A small UV lamp needs a level seat on top of a moving upright.

Datum: centre of the upright's top edge, y forward.

- Upright: top edge 56 mm wide and 12 mm thick, with two M4 threads at x = ±20.
- Lamp: round foot of 56 mm diameter, axis at y = 14, lying flat on the seat; two M3 screws from above at ±20 beside its axis, entering up to 6 mm. Mass 0.08 kg.
- A 4 mm lead enters the lamp from below on its axis, through a rubber bush 9 mm outside and 8 mm long.
- The unit shuttles 150 mm every 7 s, so the lead must not chafe.
- Indoor use; 12 a year.

The lamp weighs under 1 N, so the joints set the sizes. An 8 mm plate of 6061-T6 matches the bush's length and leaves more than the 6 mm that the lamp screws need. It is 56 mm wide, like the upright and the lamp's foot, and 52 mm deep, with its front edge level with the foot's.

The foot covers the screws that hold the plate to the upright. Those heads must therefore lie below the surface: the M4 counterbores are 4.5 mm deep for 4 mm heads. Fit the plate first, then the lamp.

The lead hole is 8.5 mm, half a millimetre under the bush, so the rubber is squeezed and stays put while the unit shuttles. It clears the upright's front face by 3.75 mm, which lets the lead come straight up. The corners have 3 mm radii.

The part in CadQuery (millimetres):

```python
"""Lamp bracket. The datum, the centre of the upright's top edge, lies at (0, 384, 212)."""

import cadquery as cq

CLEARANCE = {3: 3.4, 4: 4.5, 5: 5.5, 6: 6.6, 8: 9, 10: 11}
COUNTERBORE = {3: 6.5, 4: 8, 5: 10, 6: 11, 8: 15, 10: 18}


class Span:
    """The room of a piece in the frame of its unit: from and to along x, y and z."""

    def __init__(self, x, y, z):
        (self.x0, self.x1), (self.y0, self.y1), (self.z0, self.z1) = x, y, z
        self.xm, self.ym, self.zm = (sum(ends) / 2 for ends in (x, y, z))
        self.dx, self.dy, self.dz = (high - low for low, high in (x, y, z))


def about(middle, width):
    return (middle - width / 2, middle + width / 2)


def beyond(face, thickness):
    return tuple(sorted((face, face + thickness)))


LAMP_UPRIGHT = Span(about(0, 96), beyond(378, 12), (-85, 212))
LAMP_BRACKET = Span(about(0, 56), (LAMP_UPRIGHT.y0 - 4, 426), beyond(LAMP_UPRIGHT.z1, 8))
LAMP_BRACKET_SCREWS = [(x, LAMP_UPRIGHT.ym) for x in about(0, 40)]
LAMP, GROMMET = (0, 398), (4, 9, LAMP_BRACKET.dz)
LAMP_SCREWS = [(x, LAMP[1]) for x in about(0, 40)]

bracket = (
    cq.Workplane("XY", origin=(0, 0, LAMP_BRACKET.z0))
    .center(LAMP_BRACKET.xm, LAMP_BRACKET.ym)
    .rect(LAMP_BRACKET.dx, LAMP_BRACKET.dy)
    .extrude(LAMP_BRACKET.dz)
    .edges("|Z")
    .fillet(3)
    .faces(">Z")
    .workplane(origin=(0, 0, 0))
    .pushPoints([LAMP])
    .hole(GROMMET[1] - 0.5)  # squeezes the bush
    .pushPoints(LAMP_BRACKET_SCREWS)
    .cboreHole(CLEARANCE[4], COUNTERBORE[4], 4 + 0.5)
    .pushPoints(LAMP_SCREWS)
    .hole(3)
)

result = bracket
```
